An air cylinder on each side of a conveyor pulls the belt's tensioning axle with 433 N, and this part joins its rod to the axle at right angles. The rod ends in an M12 × 1.25 thread 15 mm long, and the axle's end is 19.9 mm in diameter and must not work loose in its hole. Measured from the axle's axis, there is room for 27 mm towards the cylinder and 23 mm away from it, and 25 mm to each side of the rod's axis along the axle, less a 3 mm washer on the inner side. When the belt is worn out, the part must show plainly through a 5 mm slit in the guard, centred 13.5 mm to one side of the rod's axis; 400 are needed a year.

The part is both a joint and a signal. A block 45 × 32 × 43 in 6061-T6, sawn from flat bar, gives the axle a long bearing and is broad enough to be seen.

It reaches 26 towards the cylinder and 19 away, inside the 27 and 23 available. The 20 hole is reamed. From the front face to that hole there are 16 of M12 × 1.25 thread, so the rod's 15 screws fully in without touching the axle. An M6 set screw from the back takes up the axle's play.

The 32 height reaches 16 from the rod's axis, which is the slit's outer edge, so the block fills the slit when it arrives. Red powder coat makes that plain. The holes are masked to keep their fits.

CAD program (CadQuery, mm):

```python
"""Rod end block."""

import cadquery as cq

SEAT_D = 20
ROD_THREAD = 12
EYE_H = 32
EYE_T = 43
EYE_BACK = 19
EYE_FRONT = 26

piece = (
    cq.Workplane("XY")
    .moveTo((EYE_FRONT - EYE_BACK) / 2, 0)
    .rect(EYE_FRONT + EYE_BACK, EYE_H)
    .moveTo(0, 0)
    .circle(SEAT_D / 2)
    .extrude(EYE_T / 2, both=True)
)

# M12 x 1.25, the rod's end
piece = (
    piece.copyWorkplane(cq.Workplane("YZ", origin=(EYE_FRONT, 0, 0)))
    .circle(ROD_THREAD / 2)
    .cutBlind(-EYE_FRONT)
)

piece = (
    piece.copyWorkplane(cq.Workplane("YZ", origin=(-EYE_BACK, 0, 0)))
    .circle(6 / 2)
    .cutBlind(EYE_BACK)
)

result = piece
```
